This link joins a robot's roll axis (x) to its bend axis (y) and houses the gears between. Datum: where the axes cross; x points to the tool.

- x = −305: roll reducer's 164 mm carrier, fourteen M10 on 142 mm. Inside it, a shaft cartridge with 122 mm flange, six M5 on 108 mm and 96 mm seat, reaching to x = −78
- y = −85: bend reducer, 176 mm pilot, twelve M8 on 193 mm
- y = −51: bearing plate, four M6 on 152 mm
- y = 53 to 100: two 52 mm bearings
- Outside, y = 99 to 110: 70 mm bearing journal; to 119: 61 mm seal-ring seat
- Next link swings 120 degrees each way, leaving 120 mm radius round y
- Peaks: 2500 N m bend, 2750 N m roll; payload 165 kg
- Gears greased and inspected in place
- 200 yearly

Two crossing bores, a slim link and enclosed gears make a hollow casting the natural form. Sand-cast A356 keeps mass at the arm's end low, and cores form the gear room. Machined faces carry 4 mm of stock or more.

The drum round the bend axis is 230 mm across, inside the 240 mm that the next link leaves. The neck narrows to 120 mm outside and is cored to 100, which leaves 10 mm at its sides. Taken as a plain tube, it sees (2500 + 165 x 9.81 x 0.15) N m / 87 800 mm³ = 31 MPa in bending, and 2750 N m / (2 x 87 800 mm³) = 15.7 MPa in shear from the roll. Both peaks at once make √(31² + 3 x 15.7²) = 41 MPa, a quarter of the 165 MPa or so at which sand-cast A356 yields when heat-treated to T6, as this casting must be.

Four bosses inside the drum carry the bearing plate. The trunnion is bored for the cross shaft and machined outside for bearing and seal ring, both from the same side, so they share one axis.

A 54 mm opening under a 62 mm cap, slanted over the mitre gears, allows inspection. Two M10x1 ports serve for grease, and 6 mm reamed holes take a zeroing gauge.

CAD program (build123d, mm):

```python
"""Wrist body."""

import functools
import math
from bisect import bisect
from collections import namedtuple
from itertools import accumulate
from build123d import *

FOREARM_L = 1280
STOCK = 4  # on the machined faces of castings
PRESS = 0.02
TIGHT = 0.04
LEAD = 1
FLOAT = 1
SHIM_T = 1
PITCH = {3: 0.5, 4: 0.7, 5: 0.8, 6: 1, 8: 1.25, 10: 1.5, 12: 1.75, 16: 2, 20: 2.5}
CASE_THREAD = {8: 26, 10: 32, 12: 34, 16: 36}  # depth under a reducer's flange: its screws take 2.5 diameters or more in cast aluminium
Reducer = namedtuple("Reducer", "name length seat flange_d flange_t pilot nose carrier input case output ratio kg input_kg sunk", defaults=(0,))
J4_GEAR = Reducer("hollow cycloidal reducer RV-120C, through-bolt output, 36.75:1", 73, 60, 250, 22, 199, 199, 164, 90, (233, 14, 10), (142, 14, 10), 36.75, 19.5, 1.2)
J5_GEAR = Reducer("cycloidal reducer RV-100N, 81:1", 80, 60, 208, 22, 176, 164, 140, 34, (193, 12, 8), (114, 14, 10), 81, 12, 0.6)
BEARINGS = {"6002": (15, 32, 9), "6011": (55, 90, 18), "6203": (17, 40, 12), "6205": (25, 52, 15), "6814": (70, 90, 10), "6824": (120, 150, 16), "6828": (140, 175, 18),
            "6901": (12, 24, 6), "6902": (15, 28, 7), "6908": (40, 62, 12), "6909": (45, 68, 12), "6910": (50, 72, 12), "16008": (40, 68, 9)}
Clip = namedtuple("Clip", "norm d groove rim t width")  # rim: its free edge; width: the groove's
CLIPS = {"Circlip": Clip(472, 52, 55, 46, 2, 2.15), "Idler circlip": Clip(472, 40, 42.5, 35, 1.75, 1.85), "Case circlip": Clip(472, 90, 93.5, 81, 3, 3.15),
         "Shaft circlip": Clip(471, 14, 13.4, 17.6, 1, 1.1), "Pin circlip": Clip(471, 17, 16.2, 20.8, 1, 1.1), "Hub circlip": Clip(471, 55, 52, 62, 2, 2.15)}
Mitre = namedtuple("Mitre", "module teeth hand face front back hub bore shoulder", defaults=(None,))  # from the apex; hand: 1 right, -1 left; shoulder: (diameter, up to) for a bearing on the hub
BIG_MITRE, DRIVEN_MITRE, SMALL_MITRE = Mitre(3, 30, -1, 14, 37, 77, 55, 40), Mitre(3, 30, 1, 14, 37, 64, 40 + PRESS / 2, 25, (46, 50)), Mitre(2, 20, -1, 9, 14, 40, 26, 15)
BIG_SEAT, DRIVEN_SEAT, SMALL_SEAT = (z + SHIM_T for z in (BIG_MITRE.back, DRIVEN_MITRE.shoulder[1], SMALL_MITRE.back))  # a shim pack sets each gear's apex
ZERO_D = 6  # each axis has a reamed hole on either link; a gauge's pins enter both only at its zero
J4_ZERO = 90
J5_ZERO = -90
FOREARM_END = 915
J4_OUT_X = FOREARM_END + J4_GEAR.seat - FOREARM_L
WRIST_HUB_R = 88
NECK_ROWS = [(-256, 84, 84, 2), (-228, 72, 77, 2.3), (-195, 62, 72, 2.8), (-150, 60, 71, 3), (-110, 61, 72, 3), (-70, 62, 74, 3)]  # along, half width, half height, fullness
DRUM_R, J5_SEAT_Y, SIDE_Y = 115, -85, 100
CROSS_BEARING_Y = 53
TRUNNION_END = 119
TRUNNION_TIP = 61
SEAL_SLEEVE_Y = 110
MITRE_PLATE_Y = DRIVEN_SEAT
MITRE_PLATE_CIRCLE = 152
QUILL_D = 96
QUILL_FLANGE = 122
QUILL_FLANGE_T = 10
QUILL_SEAT = 44
QUILL_SINK = 1
QUILL_CIRCLE = 108
CAP_D, CAP_T, CAP_ANGLE, CAP_SINK = 62, 7, 35, 5  # the sealing cap over the mitre gears
WAYS = {"+X": ((1, 0, 0), (0, 1, 0)), "-X": ((-1, 0, 0), (0, -1, 0)), "+Y": ((0, 1, 0), (1, 0, 0)),
        "-Y": ((0, -1, 0), (1, 0, 0)), "+Z": ((0, 0, 1), (1, 0, 0)), "-Z": ((0, 0, -1), (1, 0, 0))}
CUT = Mode.SUBTRACT
Seat = namedtuple("Seat", "name d top floor rough at lead island", defaults=(0, (0, 0), 0, 0))
Holes = namedtuple("Holes", "name how d at top depth pitch", defaults=(None,))  # how: drill, flat, ream, tap
Pocket = namedtuple("Pocket", "name outline top floor rough", defaults=(None,))
Groove = namedtuple("Groove", "name d top floor rough")


def face(way, x=0, y=0, z=0):
    return Plane((x, y, z), x_dir=WAYS[way][1], z_dir=WAYS[way][0])


def radial(on, r, angle, z):
    """Looks outward from a round face about the plane's normal."""
    return Plane(on.location * Rot(0, 0, angle) * face("+X", r, 0, z).location)


def polar(r, angle):
    return r * math.cos(math.radians(angle)), r * math.sin(math.radians(angle))


def circle(d, count, at=(0, 0)):
    """A bolt circle that straddles its x axis."""
    return shifted([polar(d / 2, (k + 0.5) * 360 / count) for k in range(count)], at)


def shifted(points, by):
    return [(x + by[0], y + by[1], *rest) for x, y, *rest in points]


def oblong(w, h, r=0, at=(0, 0)):
    return shifted([(-w / 2, -h / 2, r), (w / 2, -h / 2, r), (w / 2, h / 2, r), (-w / 2, h / 2, r)], at)


def outline(points):
    """A face through (x, y) or (x, y, corner radius)."""
    spots, corners = [Vector(*p[:2]) for p in points], []
    for k, p in enumerate(points):
        here, r = spots[k], p[2] if len(p) > 2 else 0
        back, on = (spots[k - 1] - here).normalized(), (spots[(k + 1) % len(spots)] - here).normalized()
        half = math.radians(back.get_angle(on)) / 2
        corners.append([here + back * (r / math.tan(half)), here + (back + on).normalized() * (r / math.sin(half) - r), here + on * (r / math.tan(half))] if r else [here])
    edges = []
    for this, following in zip(corners, corners[1:] + corners[:1]):
        edges += [Edge.make_three_point_arc(*this)] if len(this) > 1 else []
        edges += [Edge.make_line(this[-1], following[0])] if (this[-1] - following[0]).length > 1e-5 else []
    return Face(Wire(edges))


def spun(profile, at=((0, 0),)):
    solid = Solid.revolve(Plane.XZ * outline(profile), 360, Axis.Z)
    return [Pos(x, y) * solid for x, y in at]


def spin(profile, on=Plane.XY, mode=Mode.ADD, at=((0, 0),)):
    """Revolves (radius, height) about the plane's normal, once at each point."""
    add([on.location * solid for solid in spun(profile, at)], mode=mode)


def pad(points, z0, z1, on=Plane.XY, mode=Mode.ADD, draft=0):
    """Extrudes an outline from z0 to z1."""
    extrude(on.offset(z0) * outline(points), abs(z1 - z0), dir=on.z_dir * (z1 - z0), mode=mode) if not draft else taper(points, z0, z1, on, mode, draft)


def taper(points, z0, z1, on, mode, draft):
    """Lofts an outline to a smaller copy, whose sides lean in by the draft or more."""
    box, lean = outline(points).bounding_box(), 2 * abs(z1 - z0) * math.tan(math.radians(draft))
    (cx, cy, _), fx, fy = box.center(), 1 - lean / box.size.X, 1 - lean / box.size.Y
    small = [(cx + (x - cx) * fx, cy + (y - cy) * fy, *(r * min(fx, fy) for r in rest)) for x, y, *rest in points]
    loft([on.offset(z0) * outline(points), on.offset(z1) * outline(small)], ruled=True, mode=mode)


def tap_drill(holes):
    """Diameter and depth of the hole under a thread."""
    pitch = holes.pitch or PITCH[holes.d]
    return round(holes.d - pitch + 0.01, 1), holes.depth + 3 * pitch


def cutters(f):
    """What a feature takes away."""
    if isinstance(f, Pocket):
        return [Solid.extrude(Pos(0, 0, f.floor) * outline(f.outline), (0, 0, f.top - f.floor))]
    r = f.d / 2
    if isinstance(f, Seat):
        i = f.island / 2
        mouth = [(r, f.top - f.lead), (r + f.lead, f.top)] if f.lead and not i else [(r, f.top)]
        tip = [(i - f.lead, f.top), (i, f.top - f.lead)] if f.lead and i else [(i, f.top)]
        return spun([(i, f.floor), (r, f.floor), *mouth, *tip], [f.at])
    if isinstance(f, Groove):
        return spun([(0, f.floor), (r, f.floor), (r, f.top), (0, f.top)])
    if f.how == "tap":
        core, deep = tap_drill(f)
        return spun([(0, f.top), (r, f.top), (r, f.top - f.depth), (core / 2, f.top - f.depth), (core / 2, f.top - deep), (0, f.top - deep - 0.3 * core)], f.at)
    return spun([(0, f.top), (r, f.top), (r, f.top - f.depth), (0, f.top - f.depth - (0 if f.how == "flat" else 0.3 * f.d))], f.at)


def machine(setups):
    """Cuts the listed seats, pockets and holes."""
    for on, features in setups:
        add([on.location * cutter for f in features for cutter in cutters(f)], mode=CUT)


def bore_groove(name, z):
    return Groove("circlip groove", CLIPS[name].groove, z + CLIPS[name].width, z, CLIPS[name].d)


def section(x, y0, y1, z0, z1, n, slope):
    """A rounded outline across X, widest at z = 0 and leaning in from there by slope. n: 2 an ellipse, 6 nearly square."""
    y, half, edges = (y0 + y1) / 2, (y1 - y0) / 2, []
    for high in (z1, z0):
        lean = min(slope * abs(high), 0.6 * half)
        turns = [k * math.pi / 400 for k in range(401)]
        rise = [abs(math.sin(t)) ** (2 / n) if 0 < k < 400 else 0 for k, t in enumerate(turns)]
        fine = [Vector(x, y + (half - lean * r) * math.copysign(abs(math.cos(t)) ** (2 / n), math.cos(t)), high * r) for t, r in zip(turns, rise)]
        run = [0, *accumulate((b - a).length for a, b in zip(fine, fine[1:]))]
        spots = [(bisect(run, s := run[-1] * k / 12) - 1, s) for k in range(1, 12)]
        points = [fine[0], *(fine[i] + (fine[i + 1] - fine[i]) * ((s - run[i]) / (run[i + 1] - run[i])) for i, s in spots), fine[-1]]
        ways = [Vector(0, -lean, way * high).normalized() * (run[-1] / 12) for way in (1, -1)]
        edges.append(Edge.make_spline(points, ways, parameters=list(range(13)), scale=False))
    return Wire(edges)


def even(rows, count):
    """Rows at even steps, on curves that pass through the given ones without overshoot."""
    steps = [math.hypot(b[0] - a[0], max(abs(v - u) for u, v in zip(a[1:5], b[1:5]))) for a, b in zip(rows, rows[1:])]
    rates = [[(v - u) / h for u, v in zip(a, b)] for a, b, h in zip(rows, rows[1:], steps)]
    slopes = [rates[0], *([2 * p * q / (p + q) if p * q > 0 else 0 for p, q in zip(a, b)] for a, b in zip(rates, rates[1:])), rates[-1]]
    out = []
    for i in range(count):
        s, k = i * sum(steps) / (count - 1), 0
        while k < len(steps) - 1 and s > steps[k]:
            s, k = s - steps[k], k + 1
        t, h = s / steps[k], steps[k]
        out.append([(1 + 2 * t) * (1 - t) ** 2 * a + t * (1 - t) ** 2 * h * p + t * t * (3 - 2 * t) * b + t * t * (t - 1) * h * q for a, b, p, q in zip(rows[k], rows[k + 1], slopes[k], slopes[k + 1])])
    return out


def flow(rows, count, on=Plane.XY, draft=4):
    """Lofts a smooth body along the plane's X through rows (x, y0, y1, z0, z1, n)."""
    add(Solid.make_loft([on * section(*row, math.tan(math.radians(draft))) for row in even(rows, count)]))


def case_seat(gear, depth=None):
    """Pilot and threads for a reducer's case, from the face that its flange bears on."""
    d, count, m = gear.case
    return [Seat("reducer pilot", gear.pilot, 0, -(depth or gear.length - gear.seat + 2), gear.pilot - 2 * STOCK, lead=LEAD), Holes("reducer threads", "tap", m, circle(d, count), 0, CASE_THREAD[m])]


def carrier_seat(gear, depth, rough):
    """The recess for a reducer's carrier, from its floor."""
    return Seat("carrier pilot", gear.carrier, depth, 0, rough, lead=LEAD)


def grease_ports(at, top, depth):
    """In a thin wall the tap drill breaks through by itself."""
    return [Holes("grease ports", "tap", 10, at, top, 11, 1)] + [Holes("grease ways", "drill", 8, at, top - 14, depth - 14)] * (depth > 14)


def plug_ports(faces, depth=50):
    """The inlet and the outlet of a grease room, drilled in a jig."""
    return [(on, grease_ports([(0, 0)], 0.5, depth)) for on in faces]


def zero_holes(*faces):
    return [(on, [Holes("zeroing hole", "ream", ZERO_D, [(0, 0)], 0.5, 10)]) for on in faces]


DRUM_PORTS = [radial(face("+Y"), DRUM_R, angle, -15) for angle in (70, 250)]
CAP_FACE = Plane(Rot(0, 90 - CAP_ANGLE, 0) * Pos(0, 10, DRUM_R - CAP_SINK))


@functools.cache
def wrist_body_body():
    with BuildPart() as body:
        flow([(x, -w, w, -h, h, n) for x, w, h, n in NECK_ROWS], 10)
        spin([(0, J4_OUT_X - 14), (WRIST_HUB_R, J4_OUT_X - 14), (WRIST_HUB_R, -246, 6), (70, -226), (0, -226)], face("+X"))
        spin([(0, J5_SEAT_Y - 10), (DRUM_R - 6, J5_SEAT_Y - 10), (DRUM_R, J5_SEAT_Y + 14, 30), (DRUM_R, SIDE_Y - 30, 30), (DRUM_R - 20, SIDE_Y + 6), (46, SIDE_Y + 6), (46, TRUNNION_END + 10), (0, TRUNNION_END + 10)], face("+Y"))
    return body.part


@functools.cache
def wrist_body_cores():
    r, right, left, end = J5_GEAR.pilot / 2 - STOCK, J5_SEAT_Y - STOCK, SIDE_Y - 3, TRUNNION_END + STOCK
    with BuildPart() as room:
        spin([(0, right - 40), (DRUM_R + 6, right - 40), (DRUM_R + 6, right), (r, right), (r, -52), (DRUM_R - 15, -36, 10), (DRUM_R - 15, left - 18, 24), (40, left - 18, 6), (37, CROSS_BEARING_Y - 4),
              (19, CROSS_BEARING_Y - 4), (19, end), (42, end), (42, left), (DRUM_R + 6, left), (DRUM_R + 6, end + 30), (0, end + 30)], face("+Y"))
        for angle in range(45, 360, 90):  # bosses for the mitre plate
            pad(oblong(50, 20, 9, (MITRE_PLATE_CIRCLE / 2 + 16, 0)), -MITRE_PLATE_Y - STOCK, -26, Plane(face("+Y").location * Rot(0, 0, angle)), CUT)
        rear, way = J4_OUT_X - 6 - STOCK, QUILL_D / 2 - STOCK
        spin([(0, rear - 40), (WRIST_HUB_R + 8, rear - 40), (WRIST_HUB_R + 8, rear), (way, rear), (way, J4_OUT_X + QUILL_SEAT - 4), (58, J4_OUT_X + QUILL_SEAT + 4, 6), (58, -238, 20), (50, -200, 40), (50, -60), (0, -60)], face("+X"))
    return [room.part]


def wrist_body_cuts():
    d, count, m = J4_GEAR.output
    rough, out, ledge, recess = QUILL_D - 2 * STOCK, TRUNNION_END - SIDE_Y, J5_SEAT_Y + MITRE_PLATE_Y, -QUILL_SINK - QUILL_FLANGE_T
    return [(face("-Y", y=J5_SEAT_Y), [Seat("flange seat", 2 * DRUM_R + 4, STOCK + 1, 0, J5_GEAR.pilot - 2 * STOCK), *case_seat(J5_GEAR, -ledge),
                                        Seat("plate bosses", J5_GEAR.pilot - 2, ledge + STOCK + 2, ledge, MITRE_PLATE_CIRCLE - 20), Holes("plate threads", "tap", 6, circle(MITRE_PLATE_CIRCLE, 4), ledge, 17)]),
            (face("+Y", y=SIDE_Y), [Seat("trunnion end", 92, out + STOCK + 1, out, 38), Seat("trunnion tip", 112, out, SEAL_SLEEVE_Y - SIDE_Y, lead=LEAD / 2, island=TRUNNION_TIP + TIGHT),
                                    Seat("trunnion", 112, SEAL_SLEEVE_Y - SIDE_Y, -FLOAT, lead=LEAD, island=BEARINGS["6814"][0] + PRESS / 2), Seat("shoulder", 116, -FLOAT, -2, island=76),
                                    Seat("gear way", 46, out, CROSS_BEARING_Y - SIDE_Y - 5, 38), Seat("bearing seat", BEARINGS["6205"][1] - PRESS, out, CROSS_BEARING_Y - SIDE_Y, 46, lead=LEAD),
                                    bore_groove("Circlip", 0)]),
            (face("-X", J4_OUT_X), [Seat("rim", 2 * WRIST_HUB_R + 10, 7 + STOCK, 6, rough), carrier_seat(J4_GEAR, 6, rough), Seat("quill flange", QUILL_FLANGE + 1, 0, recess, rough),
                                    Seat("quill seat", QUILL_D, recess, -QUILL_SEAT, rough, lead=LEAD), Holes("carrier threads", "tap", m, circle(d, count), 0, 30),
                                    Holes("quill threads", "tap", 5, circle(QUILL_CIRCLE, 6), recess, 14)]),
            (CAP_FACE, [Seat("sight hole", CAP_D - 8, CAP_SINK + 1, -18), Seat("cap seat", CAP_D, CAP_SINK + 1, -CAP_T, CAP_D - 8)])]


WRIST_DRILLING = plug_ports(DRUM_PORTS, 30) + zero_holes(radial(face("+X"), WRIST_HUB_R, J4_ZERO, -255), radial(face("+Y"), DRUM_R, J5_ZERO, J5_SEAT_Y + 30))
body = wrist_body_body()
cores = wrist_body_cores()
cuts = wrist_body_cuts() + WRIST_DRILLING

with BuildPart() as piece:
    add(body)
    for core in cores:
        add(core, mode=CUT)
    machine(cuts)

result = piece.part
```
